- Carries one drive wheel of a powered child's stander and brings it the torque of the last gear.
- Positions along the axis, from the inner end:
  - ball bearing 17 × 30 × 7 at 0 to 7 mm
  - gear, bore 20 mm with a 6 mm keyway, at 19 to 31 mm
  - ball bearing 17 × 35 × 10 at 33 to 43 mm
  - seal lip for 17 mm, within 46 to 53 mm
  - wheel hub, bore 15 mm with a 5 mm keyway, at 53.5 to 72 mm
- A washer for M6 holds the hub's outer face.
- Another gear's teeth pass 17.7 mm from the axis between 8.5 and 16.5 mm.
- Torque 20 N m rated, 39 N m peak, both ways. The wheel loads it with 230 N at 47 mm.
- Runs in grease up to the seal, at about 106 rpm.
- 120 a year.

Everything on this shaft has a fixed place, so I turn it as a row of steps that serve as stops. A 21 mm step meets only the inner ring of the small bearing. A 25 mm collar stops the gear at 19 mm and stays 5 mm clear of the passing teeth. The 20 mm seat ends at 33 mm, where its shoulder stops the outer bearing.

The gear's seat is 0.04 mm oversize for a press fit. The bearing seats have 0.005 mm of grip, and the hub's seat is 14.98 mm, so the hub slides off for service.

The 17 mm seat ends at 53.5 mm in a square edge without a lead-in, which can cut the seal's lip as the seal goes on. A full lead-in would take away the 1 mm shoulder that stops the hub, so I have a smooth fitting sleeve turned along with the shafts: bore 15 mm and 19 mm deep, so that it meets the shoulder, 17.1 mm outside, and with a closed nose that tapers over 5 mm to 14 mm beyond the shaft's end, as the lip has to start on 15 mm or less. The seal goes on over it, before the hub's key is put in, and the sleeve is then pulled off. It is a tool that serves every shaft, so the program leaves it out.

The hub's seat is the thinnest part. Even a 12 mm core, all that its 3 mm key seat would leave, less the 6 mm tapped hole, sees 39,000 / 318 mm³ = 123 MPa in shear, which 42CrMo4 carries easily. Both key seats face the same way and are milled in one set-up.

The shaft ends at 71.5 mm, 0.5 mm inside the hub, so the washer clamps the hub and not the shaft. The end is tapped M6, 13 mm deep.

CAD program (CadQuery, mm):

```python
"""Output shaft. Its axis is z, and its inner end lies at z = 5, so each z here is 5 mm more than the brief's position."""

import cadquery as cq

CASE_WALL = 12
CASE_H = 37.5
GASKET_T = 0.5
COVER_Z = CASE_H + GASKET_T
COVER_BOSS = 20
SLOW_Z = 24
HUB_Z = COVER_Z + COVER_BOSS + 0.5
HUB_L = 18.5
OUTPUT_KEYS = [(6, 10, 20, SLOW_Z + 6.5), (5, 16, 15, HUB_Z + 9)]
KEY_DEPTH = {2: 1.2, 3: 1.8, 4: 2.5, 5: 3, 6: 3.5}
PRESS = 0.04
JOURNAL_GRIP = 0.005
PITCH = {3: 0.5, 4: 0.7, 5: 0.8, 6: 1, 8: 1.25, 12: 1.5}  # M12 is a fine thread
BEARINGS = {"608": (8, 22, 7), "6000": (10, 26, 8), "6001": (12, 28, 8), "6003": (17, 35, 10), "6903": (17, 30, 7)}


def tapped(body, d, depth):
    """Blind metric thread in the top face, with its core hole two pitches deeper."""
    top = body.faces(">Z").workplane(origin=(0, 0, 0))
    return top.hole(d, depth).faces(">Z").workplane(origin=(0, 0, 0)).hole(d - PITCH[d], depth + 2 * PITCH[d])


def stepped(start, steps, edge=0.3):
    """Revolves steps (diameter, end) from z = start, with a lead-in at both ends."""
    points, z = [], start
    for d, end in steps:
        points += [(d / 2, z), (d / 2, end)]
        z = end
    first, last = points[0][0], points[-1][0]
    outline = [(first - edge, start), (first, start + edge), *points[1:-1], (last, z - edge), (last - edge, z), (0, z), (0, start)]
    return cq.Workplane("XZ").polyline(outline).close().revolve(360, (0, 0), (0, 1))


def journal(bearing):
    return BEARINGS[bearing][0] + JOURNAL_GRIP


def key_seat(width, length, shaft, z):
    floor = (shaft / 2 - KEY_DEPTH[width], 0, z)
    return cq.Workplane("YZ", origin=floor).slot2D(length, width, 90).extrude(width)


end = HUB_Z + HUB_L - 0.5
# The edge at HUB_Z stays square to stop the hub, so the seal goes on over a fitting sleeve.
shaft = stepped(
    CASE_WALL - 7,
    [
        (journal("6903"), CASE_WALL),
        (21, CASE_WALL + 2),
        (25, SLOW_Z),
        (20 + PRESS, COVER_Z),
        (journal("6003"), HUB_Z),
        (14.98, end),
    ],
    edge=0.5,
)
shaft = tapped(shaft, 6, 13)
for key in OUTPUT_KEYS:
    shaft = shaft.cut(key_seat(*key))

result = shaft
```
